On a quadcopter, each landing leg is fixed to its arm by two flat cheeks, and this part ties a 25 mm tube, arm or leg, to both of them. Taking the tube's axis as datum, the cheeks' inner faces lie 19 mm to each side and have 2.9 mm holes 16 mm above and below for M2.5 x 8 screws through 1.5 mm of sheet. The tube has a 3.3 mm hole in its lower wall at most of the places, to lock it against sliding and turning. A hard landing pushes the tube sideways in the part with 1.3 kN; 960 are needed a year.

With 960 a year, one shape for every place pays: arm and leg tubes are both 25 mm, so the same ring fits either. It is milled from 6061-T6 plate as a 38 mm square, 5 mm thick.

The tube is bonded in a 25.2 mm bore with a lead-in on one face. On its bearing area of 25 x 5 mm, 1.3 kN is about 10 MPa.

Four M2.5 threads enter from the two sides, 7.5 mm deep. They sit in the corners above and below the bore, with more than 5 mm of metal between, which is why the ring is square and not round. Each screw carries about 330 N. An M3 thread through the lower wall takes a pin screw: the wall is 6.4 mm thick, so an 8 mm screw reaches about 1.5 mm into the tube's hole and holds even if the bond fails.

The part in FreeCAD (millimetres):

```python
"""Bracket ring."""

import FreeCAD as App
import Part
from FreeCAD import Vector

PITCH = {2.5: 0.45, 3: 0.5, 4: 0.7, 5: 0.8}  # ISO metric coarse
LEAD_IN = 0.4
TUBE_D = 25
TUBE_SEAT = TUBE_D + 0.2  # 0.1 a side for epoxy
RING_W = 38
RING_T = 5
RING_SCREW_Z = 16
RING_TAP, RING_DRILL = 7.5, 9
RING_TAPS = [(Vector(0, side * RING_W / 2, end * RING_SCREW_Z), Vector(0, -side, 0)) for side in (-1, 1) for end in (-1, 1)]


def tapped(holes, size, tap, drill):
    """Blind threads, each given by its mouth and its way, with the drilled core beyond."""
    cores = []
    for at, way in holes:
        cores.append(Part.makeCylinder(size / 2, tap, at, way))
        cores.append(Part.makeCylinder((size - PITCH[size]) / 2, drill, at, way))
    return cores


def tube_seat(x, way, depth):
    """A tube's seat with its lead-in, from the face at x."""
    r = TUBE_SEAT / 2
    profile = Part.makePolygon([
        Vector(x, 0, 0),
        Vector(x, r + LEAD_IN, 0),
        Vector(x + way * LEAD_IN, r, 0),
        Vector(x + way * depth, r, 0),
        Vector(x + way * depth, 0, 0),
        Vector(x, 0, 0),
    ])
    return Part.Face(profile).revolve(Vector(0, 0, 0), Vector(1, 0, 0), 360)


seat, taps = tube_seat(RING_T / 2, -1, RING_T), tapped(RING_TAPS, 2.5, RING_TAP, RING_DRILL)
ring = Part.makeBox(RING_T, RING_W, RING_W, Vector(-RING_T / 2, -RING_W / 2, -RING_W / 2))
ring = ring.cut(seat)
for core in taps:
    ring = ring.cut(core)
ring = ring.cut(Part.makeCylinder(3 / 2, RING_W, Vector(0, 0, 0), Vector(0, 0, -1)))  # M3 for the pin screw

result = ring.removeSplitter()
Part.show(result)
```
